This pinion passes the first reduction of a servo gearbox on to the second. It spins at up to 2,400 rpm on a fixed hardened pin, Ø2.01, in grease.

Taking the pinion's front end as zero, rearward positive:
- It drives a steel wheel with 52 teeth, module 0.3, 20 degrees, profile shift −0.35, at 9.6 mm centres. That wheel lies between 0.1 and 2.1.
- A brass wheel, bore 3.00 and 1.5 wide, must be fixed to the pinion with its front face at 4.8. It brings in the torque.
- A shoulder stands at −0.1 and a wall at 6.6. The pinion turns freely between them.

Peak torque, with friction further on, is 0.06 N m, which puts 33 N on the teeth. We build 600 gearboxes a year, with one in each.

Centres of 9.6 mm and a 52-tooth wheel give 12 teeth at module 0.3. So few teeth would be undercut, so the profile is shifted out by 0.35, which matches the wheel's −0.35.

The teeth are hobbed over the full 4.8 mm, though only 2 mm mesh. The hob then runs out freely, and the tooth ends form the shoulder for the brass wheel. Behind them is a seat of 3.02 x 1.7, just under the 3.06 root diameter. Its 0.02 interference holds the wheel without a key, for which there is no room: the wall over the bore is 0.48.

Bore 2.06 leaves 0.05 for grease on the pin. At 6.5 long, the pinion has 0.2 of end float. It is 16MnCr5, turned, hobbed, case-hardened and ground, because both teeth and bore run on hardened steel.

The part in CadQuery (millimetres):

```python
"""First pinion; z = 0 is its front end, and the rear lies toward -Z."""

import math
import cadquery as cq

SMALL_PINION = (0.3, 12, 0.35, 0.01)
PRESSURE_ANGLE = 20


def tip_d(gear):
    return gear[0] * (gear[1] + 2 + 2 * gear[2])


PIN_D = 2.01
PIN_PLAY = 0.05
SMALL_BREAK = 0.1
FIRST = (4.8, 3, 1.7, 0.02, PIN_D + PIN_PLAY)


def flank(gear):
    """(radius, half tooth angle) from the root to the tip of an involute tooth."""
    module, teeth, shift, thinner = gear
    alpha = math.radians(PRESSURE_ANGLE)
    pitch, tip = module * teeth / 2, tip_d(gear) / 2
    base, root = pitch * math.cos(alpha), tip - 2.25 * module
    thickness = module * (math.pi / 2 + 2 * shift * math.tan(alpha)) - thinner

    def half(r):
        roll = math.acos(min(base / r, 1))
        return math.degrees(thickness / 2 / pitch + math.tan(alpha) - alpha - math.tan(roll) + roll)

    start = max(base, root + 0.2 * module)
    return [(r, half(r)) for r in (root, start, (start + tip) / 2, tip)]


def polar(r, degrees):
    return r * math.cos(math.radians(degrees)), r * math.sin(math.radians(degrees))


def toothed(gear):
    """The outline of a spur gear, with a tooth on +X."""
    (root, _), *curve = flank(gear)
    (foot, wide), (middle, mid_wide), (tip, tip_wide) = curve
    step = 360 / gear[1]
    outline = cq.Workplane("XY").moveTo(*polar(foot, -wide))
    for k in range(gear[1]):
        outline = (
            outline
            .threePointArc(polar(middle, k * step - mid_wide), polar(tip, k * step - tip_wide))
            .lineTo(*polar(tip, k * step + tip_wide))
            .threePointArc(polar(middle, k * step + mid_wide), polar(foot, k * step + wide))
            .threePointArc(polar(root, (k + 0.5) * step), polar(foot, (k + 1) * step - wide))
        )
    return outline.close()


gear = SMALL_PINION
sizes = FIRST

teeth, seat_d, seat, press, bore = sizes
result = (
    toothed(gear)
    .extrude(-teeth)
    .faces("<Z").workplane(origin=(0, 0, 0))
    .circle((seat_d + press) / 2)
    .extrude(seat)
    .faces("<Z").edges().chamfer(SMALL_BREAK)
    .faces("<Z").workplane(origin=(0, 0, 0))
    .hole(bore)
)
```
